The discharge line of our ammonia compressor package ends in an upright pipe, to which the plant's own pipework is welded on site. Please design that pipe.

It stands on a reducer whose upper end lies 1,883 mm above the ground, 141 mm outside and 128 mm in the bore. The plant's pipe is also 141 mm, comes down on the same axis and is butt-welded. We may choose the height of that joint, within the package's limit of 3,200 mm.

A stop valve is welded in 140 mm below the reducer's upper end and must not be overheated by the site weld. The motor's terminal box comes within 274 mm of the pipe's axis on one side.

The pipe carries 1.2 kg/s of gas at about 8 kg/m³ and must hold 20.7 bar. It stands indoors. We need 60 a year.

Both ends are butt welds to 141 mm pipe, so a length of P355 pipe does the job without a flange. Both ends are bevelled at 37.5° to a root face of 1.5 mm, because between ends sawn square a weld made from outside can't be relied on to reach through the 6.5 mm wall. Each bevel takes 5 mm of the wall and is 5 × tan 37.5° = 3.8 mm long. The reducer is bought with bevelled ends, and the plant's pipe needs the same bevel.

The wall is 6.5 mm, which continues the reducer's 128 mm bore without a step. Pressure stresses it to 2.07 × 141 / (2 × 6.5) = 22 MPa, which leaves plenty for rust and for forces from the plant's pipework. The gas moves at 0.15 m³/s / 0.0129 m² = 12 m/s.

The length is the free choice. At 273 mm the site weld lies 413 mm above the valve's own weld, so its heat has pipe and reducer to spread into. It also leaves material to cut back if the first site joint has to be remade. The joint is then 2,156 mm above the ground, far below the height limit, with at least 203 mm between pipe and terminal box for the welder's torch.

The part in CadQuery (millimetres):

```python
"""Discharge riser. Its origin is the centre of its lower end, 1,883 mm above the ground; STOP_VALVE and RISER_TOP give heights above the ground."""

import cadquery as cq

DN125_D = 141
DN125_WALL = 6.5
STOP_VALVE = cq.Vector(728, 425, 1565)
VALVE_REACH = 178
REDUCER_L = 140
RISER_TOP = 2156
ROOT_FACE = 1.5
BEVEL_SLOPE = 0.7673  # tan 37.5°: the bevel's length over its depth in the wall


def bevelled_pipe(outer, inner, length):
    """A pipe with both ends bevelled from outside for butt welds."""
    r, bore = outer / 2, inner / 2
    root = bore + ROOT_FACE
    bevel = (r - root) * BEVEL_SLOPE
    profile = [(bore, 0), (root, 0), (r, bevel), (r, length - bevel), (root, length), (bore, length)]
    return cq.Workplane("XZ").polyline(profile).close().revolve(360, (0, 0, 0), (0, 1, 0))


def bore_of(d, wall):
    return d - 2 * wall


length = RISER_TOP - STOP_VALVE.z - VALVE_REACH - REDUCER_L

result = bevelled_pipe(DN125_D, bore_of(DN125_D, DN125_WALL), length)
```
